- Carries every unit of a hand-worked bench machine that sticks film on battery cells. The machine must weigh under 40 kg and fit 1050 x 500 mm.
- Zero is the centre of the top face, x toward the film roll, in mm.
- Six feet below, M6 x 8 studs: x -435, 0, 435; y ±190.
- Two parallel rails, 15 wide, 530 long, at y ±197: nine M4 screws each, 60 apart from x -415.
- Rail end stops, M3: x -445, 95; y ±188, ±206.
- Home stops, M4: y ±180.5, every 12 from x 0 to 72.
- Cell seat, M5: x -241, -121; y ±108. The cutting strip's riser, M5: x -88, y ±90.
- Guide posts, M5: x 119, 161; y ±196.
- Unwind posts, M6: x 359.5, 422.5; y ±197.5. Each presses down with 285 N at x 391.
- Dry indoor use; 60 a year.

The 40 kg limit rules out steel at this thickness. A plate of 900 x 430 x 15 mm is 5.8 litres: 46 kg in steel, 15.7 kg in 6061-T6. It is milled, with all top holes drilled from one zero so that rails, seat and posts line up, then anodised with the fits masked.

The length leaves 5 mm beyond the outermost end-stop screws. The roll hardly bends the plate: between the feet at x 0 and 435, 570 × 391 × 44 / 435 = 22,500 N·mm on 430 × 15² / 6 = 16,125 mm³ gives 1.4 MPa.

Rail screws have play in their holes, so they cannot set the rails parallel. Two 3.98 mm holes beside each rail, 424 mm apart, take 4 mm pins that touch its inner side.

M3 and M4 threads are blind, 10 mm deep. The feet's threads are 9.5 mm deep for their 8 mm studs. M5 and M6 threads for the seat, riser and posts go right through.

The part in CadQuery (millimetres):

```python
"""Base. Here z counts from the underside, so the brief's zero, on the top face, lies at z 15."""

import cadquery as cq

PITCH = {2: 0.4, 3: 0.5, 4: 0.7, 5: 0.8, 6: 1, 8: 1.25, 10: 1.5}
TAP_DRILL = {3: 2.5, 4: 3.3, 5: 4.2, 6: 5, 8: 6.8, 10: 8.5}
RUN_OUT = 3  # pitches of drilled hole under a blind thread
PIN_D, PIN_L, PIN_HOLE, PIN_PILOT, PIN_ROOM = 4, 12, 3.98, 3.8, 1  # ISO 2338 dowel, pressed into a reamed hole
BASE_L, BASE_W, BASE_T, BASE_R = 900, 430, 15, 2
FOOT_THREAD = 6
FOOT_X, FOOT_Y, FOOT_TAP = 435, 190, 9.5
MAIN = dict(length=530, w=15, pitch=60, holes=9)  # size 15 profile rail
RAIL_X, RAIL_Y, BASE_TAP = -175, 197, 10
DATUM_SPAN, DATUM_PROUD = 424, 4
END_L = 10
END_SPAN = 18
HOME_Y = 174
HOME_SLOT_IN = 6.5
HOME_FIRST, HOME_PITCH, HOME_COUNT = 0, 12, 7
PLATEN_X = -181
PLATEN_HOLES = [(x, y) for x in (-60, 60) for y in (-108, 108)]
RISER_X = -88
RISER_HOLES = [(0, y) for y in (-90, 90)]
POST_Y = 190
GUIDE = dict(x=140, t=12, span=42)
UNWIND = dict(x=391, t=15, span=63)
SIDES = (-1, 1)
FEET = [(x, s * FOOT_Y) for s in SIDES for x in (-FOOT_X, 0, FOOT_X)]
RAIL_HOLES = [
    (RAIL_X + (i - MAIN["holes"] // 2) * MAIN["pitch"], s * RAIL_Y) for s in SIDES for i in range(MAIN["holes"])
]
DATUM_PINS = [(RAIL_X + e * DATUM_SPAN / 2, s * (RAIL_Y - (MAIN["w"] + PIN_D) / 2)) for s in SIDES for e in SIDES]
END_STOPS = [(RAIL_X + e * (MAIN["length"] + END_L) / 2, s * RAIL_Y) for s in SIDES for e in SIDES]
END_HOLES = [(0, s * END_SPAN / 2) for s in SIDES]
END_TAPS = [(x, y + v) for x, y in END_STOPS for _, v in END_HOLES]
HOME_TAPS = [(HOME_FIRST + i * HOME_PITCH, s * (HOME_Y + HOME_SLOT_IN)) for i in range(HOME_COUNT) for s in SIDES]
PLATEN_TAPS = [(PLATEN_X + x, y) for x, y in PLATEN_HOLES] + [(RISER_X + x, y) for x, y in RISER_HOLES]


def post_taps(p):
    return [(p["x"] + e * p["span"] / 2, s * (POST_Y + p["t"] / 2)) for s in SIDES for e in SIDES]


GUIDE_TAPS, UNWIND_TAPS = post_taps(GUIDE), post_taps(UNWIND)


def drilled(part, face, points, d, depth=None):
    """Holes at places on a face, right through if no depth is given."""
    return part.faces(face).workplane(origin=(0, 0, 0)).pushPoints(points).hole(d, depth)


def tapped(part, face, points, m, depth):
    part = drilled(part, face, points, m, depth)
    return drilled(part, face, points, TAP_DRILL[m], depth + RUN_OUT * PITCH[m])


base = (
    cq.Workplane("XY")
    .box(BASE_L, BASE_W, BASE_T, centered=(True, True, False))
    .edges("|Z")
    .fillet(BASE_R)
)
for m, points in ((3, END_TAPS), (4, RAIL_HOLES + HOME_TAPS)):
    base = tapped(base, ">Z", points, m, BASE_TAP)
for m, points in ((5, PLATEN_TAPS + GUIDE_TAPS), (6, UNWIND_TAPS)):
    base = drilled(base, ">Z", points, m)
base = drilled(base, ">Z", DATUM_PINS, PIN_HOLE, PIN_L - DATUM_PROUD)
base = drilled(base, ">Z", DATUM_PINS, PIN_PILOT, PIN_L - DATUM_PROUD + PIN_ROOM)
base = tapped(base, "<Z", FEET, FOOT_THREAD, FOOT_TAP)

result = base
```
